- The gripping surface of a wheel that pulls an endless PTFE-coated band by friction alone.
- Wheel: a steel bed 60 mm in diameter and 18 high, turning at 57 rpm.
- Band: 15 mm wide, 0.2 thick, wrapped half round the wheel. A sprung idler pulls with 36 N, falling to 22 N at the end of its travel. The idler is crowned and steers the band.
- Drag to overcome: 5.5 N.
- An identical wheel with its own band stands opposite, 66 mm between axes. Bag film with folds up to 0.8 mm passes between the two bands.
- The band arrives warm; allow for 200 °C.
- Needed: 1,200 a year.

Bare steel against PTFE has friction of about 0.1. Over half a turn, with 22 N from the idler, that pulls only 3.4 N, and the band would stop. Silicone at about 0.25 pulls 13 N normally and 8 N at the worst, and it stands the heat. The friction figure has to be tested on real bands.

The outside follows from the gap. Axes 66 mm apart, less two bands of 0.2 and 1.2 mm for folded film, leave a diameter of 64.4 mm. On the 60 mm bed that is a layer 2.2 mm thick.

It is pressed and cured directly on the wheel, so it runs true to the bore. Silicone doesn't hold on steel by itself, and would grow loose in the heat: the bed is kept free of the wheel's chrome plating, blasted and coated with a silicone primer first. The surface is a plain cylinder, because the idler does the steering. At 18 mm it is 1.5 mm wider than the band on each side.

CAD program (CadQuery, mm):

```python
"""Wheel lagging."""

import cadquery as cq

MODULE = 1.5
DRIVEN_TEETH = 44
ROW = MODULE * DRIVEN_TEETH / 2  # offset of the wheels' axles
BAND_T = 0.2
NIP = 1.2  # between the bands at the wheels, which don't give: folded film of 0.8 passes
WHEEL_D = 2 * ROW - NIP - 2 * BAND_T
WHEEL_H = 18
LAGGING_BORE = 60  # silicone on the driving wheels pulls each band with 13 N (8 at least), against 5.5 of drag

outer = WHEEL_D
bore = LAGGING_BORE
length = WHEEL_H

result = cq.Workplane("XY").circle(outer / 2).circle(bore / 2).extrude(length)
```
